This plate carries the steered drive wheel of a pallet truck, and sets the mesh of two pinions with its ring gear. We need 200 a year. Datum: the steering axis, x rearward.

- Below hangs a slewing bearing, 300 mm outside, held by eight M10 screws on a 272 mm circle, the first at 22.5°. The wheel pushes it up with 13 kN; braking adds 3 kN along the floor, 361 mm below the plate.
- The turning parts reach a radius of 118 mm at the plate's height.
- A steering reducer and an angle encoder stand on top at y = ±189, each with a 70 mm pilot and four M6 screws on a 76 mm square. 
- It lies on shims on an uneven welded deck, with four M12 bolts at (±115, ±140) and two 10 mm dowels at (115, ±200).
- Walls stand at x = −193 and 180; the way in is a hatch 500 mm wide.

The gears run well only if the bearing and both pilots sit true to each other, and a welded deck can't promise that. So the plate is a piece of its own: 12 mm S355, laser-cut, with the bearing's seat and both pilots then machined in one set-up. The seat is 300.1 mm across and 2 deep, enough to centre the ring.

At 330 x 480 mm, with corners of R40, it passes the hatch and clears both walls. It keeps 15 mm of steel beside the seat and 16 beyond each pilot. The middle hole is 240 mm, 2 mm clear of the turning parts all round.

Braking adds 3 kN × 361 mm to the wheel's push, so two bolts pull with 5.6 kN each. At 31 mm from the seat's edge, a strip 100 mm wide and 10 thick sees about 105 MPa, slightly more when steered. The M6 holes are tapped, so no nuts are needed.

The part in build123d (millimetres):

```python
"""Drive plate."""

from math import cos, pi, radians, sin
from build123d import *

SIDES = (-1, 1)
CLEAR = {4: 4.5, 5: 5.5, 6: 6.6, 8: 9, 10: 11, 12: 13.5, 16: 16.5, 22: 22.5, 40: 40.5}  # holes that a thread passes
DRIVE_T = 12
DRIVE_SIZE = (330, 480)
DRIVE_HOLE, DRIVE_SEAT, DRIVE_SEAT_D = 240, 2, 300.1
DRIVE_BOLTS, DRIVE_PINS, DRIVE_PIN_D = (230, 280), [(115, s * 200) for s in SIDES], 10
MODULE = 3
RING_TEETH = 105
PINION_TEETH = 21
PINION_REACH = MODULE * (RING_TEETH + PINION_TEETH) / 2
SLEW_PCD = (208, 272)
SLEW_SCREWS, SLEW_START = 8, 22.5
NECK_D = 70
UNIT_SCREWS = 76


def holes(d, *places):
    """Cuts round holes from the open sketch."""
    with Locations(*places):
        Circle(d / 2, mode=Mode.SUBTRACT)


def drum(d, axis, start, end, *places, mode=Mode.ADD):
    """Adds cylinders along an axis to the open part; a place gives the two other coordinates."""
    k = "xyz".index(axis)
    with Locations(*[(*p[:k], (start + end) / 2, *p[k:]) for p in places or [(0, 0)]]):
        Cylinder(d / 2, abs(end - start), rotation=[(0, 90, 0), (90, 0, 0), (0, 0, 0)][k], mode=mode)


def bore(d, axis, start, end, *places):
    drum(d, axis, start, end, *places, mode=Mode.SUBTRACT)


def square(pitch, u=0, v=0):
    """Four places about (u, v)."""
    du, dv = pitch if isinstance(pitch, tuple) else (pitch, pitch)
    return [(u + s * du / 2, v + t * dv / 2) for s in SIDES for t in SIDES]


def circle(pcd, count, start=0):
    """Places on a pitch circle."""
    return [(pcd / 2 * cos(a), pcd / 2 * sin(a)) for a in (radians(start) + 2 * pi * k / count for k in range(count))]


with BuildPart() as plate:
    with BuildSketch():
        RectangleRounded(*DRIVE_SIZE, 40)
        holes(DRIVE_HOLE, (0, 0))
        holes(CLEAR[10], *circle(SLEW_PCD[1], SLEW_SCREWS, SLEW_START))
        holes(CLEAR[12], *square(DRIVE_BOLTS))
        holes(DRIVE_PIN_D, *DRIVE_PINS)
        for s in SIDES:
            holes(NECK_D, (0, s * PINION_REACH))
            holes(6, *square(UNIT_SCREWS, 0, s * PINION_REACH))
    extrude(amount=DRIVE_T)
    bore(DRIVE_SEAT_D, "z", 0, DRIVE_SEAT)  # centres the slewing bearing

result = plate.part
```
